We need a friendly, simple face for a reception robot, 100 a year. It holds the eyes and is fixed from behind.

Datum: the head's roll axis; −y is forward, z up.
- A flat plate behind has its front at y −23, with holes for 2.9 mm screws at (±20, 22) and (±48, 96).
- Each eye is centred at (±42, −75.5, 50) and looks 24 degrees outward. Its lens is 33 mm across and 6 deep, flush at that centre, and goes in from the front. Behind it comes a round display, 38 across and 4 thick, from behind.
- Printed hair surrounds the face. Its inside is 89 mm from the middle at z 35, and its fringe covers the face above about z 110. Two of its screw posts, 7.5 mm across, run forward from y 0 at (±84, 96).

Eyes and face must be one unit before they go on the head. There is no load beyond a curious hand.

Nose, eyelids and mouth are all free forms, with eye sockets that point two ways. Printing in PA12 gives them in one piece, 2.5 mm thick, and paint finishes the surface.

The skin is up to 160 mm wide and stays inside the hair. A plain back edge would pass the hair's two side posts by only 0.1 mm, which the scatter of printing and the paint can use up, so it is notched there from y −14 to y −25, between z 90 and 102; that leaves 1 mm. The skin stops at z 112, where the fringe hides its edge. The nose is blended in and rises 8 mm; on its steepest slopes the wall thins to a little under 2 mm. The mouth is sunk to a flat at y −84, with material added behind it so that the wall stays 2.5 mm.

Each eye has a thick round boss along its own axis. A 33.3 mm bore takes the lens from the front, and a 38.4 mm recess takes the display from behind. Both are bonded, so face and eyes make one unit. A shallow recess round each bore, with a corner to either side, draws the lids.

Four posts, 7.5 mm across, reach back to the plate. Screws enter their 2.3 mm pilot holes from behind.

The model, in FreeCAD:

```python
"""Face."""

import FreeCAD as App
import Part
from FreeCAD import Vector
import math

X, Y, Z = Vector(1, 0, 0), Vector(0, 1, 0), Vector(0, 0, 1)
TAPPING = {2.2: (4.2, 1.8, 1.7), 2.9: (5.5, 2.4, 2.3)}  # head, head height, pilot hole
FAR = 900  # a cut that runs out of the piece
WALL = 2.5  # covers
FACE_ROWS = [(-42, -10, 10, -72, -48), (-36, -27, 27, -80, -26), (-20, -49, 49, -86, 4), (5, -67, 67, -89, 36), (35, -76, 76, -88, 56), (65, -80, 80, -88, 64), (100, -80, 80, -88, 66),
             (130, -70, 70, -76, 60), (150, -52, 52, -56, 46)]
NOSE = (14, 8, 8.5, 8, 27)  # height of its tip, rise, half width, run below and above

HEAD_FULL = 2.2
HEAD_PLATE = 4
HEAD_Y = -19  # back of the head frame
FACE_POSTS = [(x * k, z) for x, z in ((20, 22), (48, 96)) for k in (-1, 1)]
EYE, EYE_TURN, EYE_D = (42, -75.5, 50), 24, 33
EYELIDS = [[(-7, -21), (9, -15.5), (17.5, 0), (13, 16), (2, 25)], [(2, 25), (-12, 16), (-17.5, 0), (-14.5, -12), (-7, -21)]]  # up, outward
MOUTH = [[(-13, -12), (0, -18), (13, -12)], [(13, -12), (4, -11), (0, -11.6), (-4, -11), (-13, -12)]]
LIPS_Y = -84
POST_NOTCH = (-25, 90, 102)  # in the back edge, round the hair's side posts: y of its floor, z from and to


def flowing(runs, at, x, y):
    """The face inside runs of points; each run is one smooth curve. The points are measured from at, along x and y."""
    edges = []
    for run in runs:
        curve = Part.BSplineCurve()
        curve.interpolate([at + x * u + y * v for u, v in run])
        edges.append(curve.toShape())
    return Part.Face(Part.Wire(edges))


def prism(face, way, start, end):
    return face.translated(way * start).extrude(way * (end - start))


def peg(at, way, d, length, start=0.0):
    return Part.makeCylinder(d / 2, length - start, at + way * start, way)


def block(x0, x1, y0, y1, z0, z1):
    return Part.makeBox(abs(x1 - x0), abs(y1 - y0), abs(z1 - z0), Vector(min(x0, x1), min(y0, y1), min(z0, z1)))


def oval(z, reach, full, angles):
    """Points of a superellipse from its back round; reach is (-x, +x, -y, +y), and full is 2 for an ellipse."""
    x, y, a, b = (reach[1] - reach[0]) / 2, (reach[3] - reach[2]) / 2, (reach[0] + reach[1]) / 2, (reach[2] + reach[3]) / 2
    points = []
    for t in angles:
        u, v = -math.sin(math.radians(t)), math.cos(math.radians(t))
        r = (abs(u) ** full + abs(v) ** full) ** (1 / full)
        points.append(Vector(x + a * u / r, y + b * v / r, z))
    return points


def visage(z, reach, full):
    """An oval with the nose blended into its front."""
    tip, rise, wide, below, above = NOSE
    out = rise * math.exp(-((z - tip) / (above if z > tip else below)) ** 2)
    angles = [*range(0, 145, 24), 157, 166, 172, 176, 180, 184, 188, 194, 203, *range(216, 360, 24)]
    points = []
    for t, p in zip(angles, oval(z, reach, full, angles)):
        if 90 < t < 270:
            p = p - Y * (out * math.exp(-(p.x / wide) ** 2))
        points.append(p)
    return outline(angles, points)


def outline(angles, points):
    """A closed curve through points, with their angles as its parameters."""
    curve = Part.BSplineCurve()
    curve.interpolate(Points=points, PeriodicFlag=True, Parameters=[float(t) for t in [*angles, 360]])
    return Part.Wire([curve.toShape()])


def faired(rows, count):
    """Rows at even steps along the surface, on curves through the given ones that never overshoot them."""
    steps = [math.hypot(b[0] - a[0], max(abs(v - u) for u, v in zip(a[1:], b[1:]))) for a, b in zip(rows, rows[1:])]
    rates = [[(v - u) / h for u, v in zip(a, b)] for a, b, h in zip(rows, rows[1:], steps)]
    slopes = [rates[0], *([2 * p * q / (p + q) if p * q > 0 else 0 for p, q in zip(a, b)] for a, b in zip(rates, rates[1:])), rates[-1]]
    out = []
    for i in range(count):
        s, k = i * sum(steps) / (count - 1), 0
        while k < len(steps) - 1 and s > steps[k]:
            s, k = s - steps[k], k + 1
        t, h = s / steps[k], steps[k]
        out.append([(1 + 2 * t) * (1 - t) ** 2 * a + t * (1 - t) ** 2 * h * p + t * t * (3 - 2 * t) * b + t * t * (t - 1) * h * q for a, b, p, q in zip(rows[k], rows[k + 1], slopes[k], slopes[k + 1])])
    return out


def skin(rows, inset, low, high, full, count):
    """A smooth solid through rows, its surface moved in by inset, and its two ends moved in by low and high."""
    fine = faired([(r[0], -r[1], r[2], -r[3], r[4]) for r in rows], 240)
    columns = []
    for c in range(1, len(fine[0])):
        moved = []
        for a, r, b in zip([fine[0], *fine], fine, [*fine[1:], fine[-1]]):
            run = math.hypot(b[0] - a[0], b[c] - a[c])
            moved.append((r[0] + inset * (b[c] - a[c]) / run, r[c] - inset * (b[0] - a[0]) / run))
        columns.append(moved)

    def reach(column, z):
        k = min(max(sum(p[0] < z for p in column), 1), len(column) - 1)
        (z0, r0), (z1, r1) = column[k - 1], column[k]
        return r0 + (r1 - r0) * (z - z0) / (z1 - z0)

    first, last = rows[0][0], rows[-1][0]
    levels = [first + low + (r[0] - first) * (last - high - first - low) / (last - first) for r in faired(fine, count)]
    return Part.makeLoft([visage(z, [reach(c, z) for c in columns], full) for z in levels], True, False, False, 8)


def post(at, way, d):
    """A boss from the skin to this point, with a pilot hole for a screw for plastics."""
    return peg(at, way, 2.6 * d, FAR), [peg(at, way, TAPPING[d][2], 3.6 * d, -1)]


def hollowed(room, features):
    """The room inside a cover, less its bosses."""
    return room.cut([boss for boss, _ in features])


def holes_of(features):
    return [hole for _, holes in features for hole in holes]


def face_skin(inset=0.0):
    return skin(FACE_ROWS, inset, low=inset, high=-0.1 * inset, full=HEAD_FULL, count=30)


features = [post(Vector(x, HEAD_Y - HEAD_PLATE, z), -Y, 2.9) for x, z in FACE_POSTS]
features.append((block(-17, 17, -FAR, LIPS_Y + 2.5, -22, -8), [prism(flowing(MOUTH, Vector(0, 0, 0), X, Z), Y, -FAR, LIPS_Y)]))
turn = math.radians(EYE_TURN)
for side in (1, -1):
    at = Vector(side * EYE[0], EYE[1], EYE[2])
    way = Vector(side * math.sin(turn), -math.cos(turn), 0)
    outward = Vector(side * math.cos(turn), math.sin(turn), 0)
    socket = prism(flowing(EYELIDS, at, Z, outward), way, -3, 20)
    features.append((peg(at, way, EYE_D + 21, 30, -10), [peg(at, way, EYE_D + 0.3, 30, -12), peg(at, way, EYE_D + 5.4, -6, -12), socket]))

side_view = [(-FAR, -60), (-38, -60), (-38, -4), (-14, 24), (-14, 112), (-FAR, 112), (-FAR, -60)]
front = Part.Face(Part.makePolygon([Vector(0, y, z) for y, z in side_view]))
face = face_skin().common(prism(front, X, -FAR, FAR))
face = face.cut(hollowed(face_skin(WALL), features))
face = face.cut(holes_of(features))
face = face.cut([block(k * 70, k * 90, POST_NOTCH[0], 0, *POST_NOTCH[1:]) for k in (-1, 1)])

result = face.removeSplitter()
Part.show(result)
```
